- A placement machine advances component tape with a steel pin that drops into the tape's holes. This part guides the pin just above the tape.
- Pin: hardened and ground, 2.96 mm diameter, 15 mm stroke. A set screw clamps its head on an air cylinder's rod, which may be 0.05 mm out of line. The cylinder's nose is 22 mm above the boss.
- Seat: a 5.0 mm bore through an aluminium boss 12 mm high.
- At full stroke the pin's 8.5 mm head comes down level with the boss's top face, so nothing may stand above it.
- Load: the tape pulls sideways with up to 8 N, always the same way, 11.4 mm below the boss.
- The cylinder's rod must not take this load.
- Dry, with paper dust from the tape. No oil may reach the parts.
- 600 a year.

Dry sliding on ground steel points to acetal. At 600 a year the bush is turned from rod and parted off; a mould would not pay.

It fills the boss's full 12 mm, because length keeps the edge loads down: with the pin free to lean, 8 N at the tape gives 8 x 23.4/12 = 16 N at the lower edge and 8 N at the upper.

The 3.2 mm bore closes to about 3.14 mm when the bush is pressed in, which leaves 0.09 mm a side round the pin. That covers the rod's 0.05 mm error. But the bush takes the whole pull only if the pin can lean until it bears on both edges. Clamped to the rod, it bears on the lower edge and in the cylinder's nose, 34 mm apart, and the rod takes about 8 x 11.4/34 = 2.7 N sideways. As drawn, the bush does not keep the load off the rod, and alone it cannot. Before it is made, the clamp must go: the pin's designer is asked to replace it with a loose joint in the pin's head, which still drives the pin down and up but has 0.25 mm of play a side: the lean shifts the head's top, 6 mm above the boss, by 0.18 mm, and the rod's error adds 0.05 mm. The price is then a lean of about 0.26 mm at the tape. Since the pull always comes from the same side, the lean can be allowed for in the pick position.

The outside is 5.06 mm, a press fit in the seat, and a 0.3 mm chamfer leads it in.

CAD program (FreeCAD, mm):

```python
"""Pin bush."""

import FreeCAD as App
import Part
from FreeCAD import Vector

SHAFT_CHAMFER = 0.3
PIN_GUIDE_H = 12
PIN_BUSH = (5, 3.2)
BUSH_TIGHT = 0.06


def bush(outside, bore, length):
    radius = (outside + BUSH_TIGHT) / 2
    straight = length - SHAFT_CHAMFER
    body = Part.makeCylinder(radius, straight)
    tip = Part.makeCone(radius, radius - SHAFT_CHAMFER, SHAFT_CHAMFER, Vector(0, 0, straight))
    hole = Part.makeCylinder(bore / 2, length)
    return body.fuse(tip).cut(hole).removeSplitter()


result = bush(*PIN_BUSH, PIN_GUIDE_H)
Part.show(result)
```
